An electric actuator lifts a loader arm by pulling on a 12 mm pin that crosses between the arm's two beams. The pin alone would bend, so it needs support on each side of the actuator.

- Datum: the arm's middle plane. The actuator's eye is 26 mm wide and centred on it; it must swing freely.
- In each beam a bearing block has its inner face 53 mm from the datum, with a 22 mm reamed bore through its 36 mm thickness.
- The beam's wall in front of the block has a 26 mm hole on the same axis.
- The pin runs right through and must slide out for service.
- Pull of the actuator: up to 9 kN, shared by two supports.
- Grit and spray; four a year.

The support works as a short cantilever from the block. Half of 9 kN at 39.5 mm is 178 N m. A bare 12 mm pin would see about 1,050 MPa; the sleeve's 22 mm spigot, bored 12.2 mm, sees 189 MPa at the block's face.

That would leave 6061 aluminium little reserve against fatigue under a pull that comes and goes, so the sleeve is 42CrMo4, zinc-plated against rust.

The spigot goes 30 mm into the block. A 25 mm shoulder, 39.5 mm long, meets the block's face and passes the beam's 26 mm hole. It ends 0.5 mm short of the eye, so two sleeves keep the actuator centred without clamping it. The 12.2 mm bore lets the pin slide out.

All its surfaces share one axis. It is turned and drilled from the spigot end, then parted off.

The part in FreeCAD (millimetres):

```python
"""Cross sleeve. Carries the cross pin up to the lift actuator's eye.
z = 0 is the shoulder, on the block's inner face, 53 mm from the arm's middle plane; z points toward the eye"""

import FreeCAD as App
import Part
from FreeCAD import Vector

ARM_Y = 71
BLOCK_W = 36
CROSS_D = 22
SLEEVE_D = 25
SPIGOT_L = 30
ROD_D = 26


def turned(profile):
    """A body of revolution about z, through points (diameter, z)."""
    points = [Vector(d / 2, 0, z) for d, z in profile]
    face = Part.Face(Part.makePolygon(points + points[:1]))
    return face.revolve(Vector(0, 0, 0), Vector(0, 0, 1), 360)


CROSS_SPAN = ARM_Y - BLOCK_W / 2
SLEEVE_L, SLEEVE_BORE = CROSS_SPAN - ROD_D / 2 - 0.5, 12.2
SLEEVE = [(CROSS_D - 2, -SPIGOT_L), (CROSS_D - 0.04, 1 - SPIGOT_L), (CROSS_D - 0.04, 0), (SLEEVE_D, 0), (SLEEVE_D, SLEEVE_L)]

sleeve = turned([(SLEEVE_BORE, -SPIGOT_L), *SLEEVE, (SLEEVE_BORE, SLEEVE_L)])

result = sleeve
Part.show(result)
```
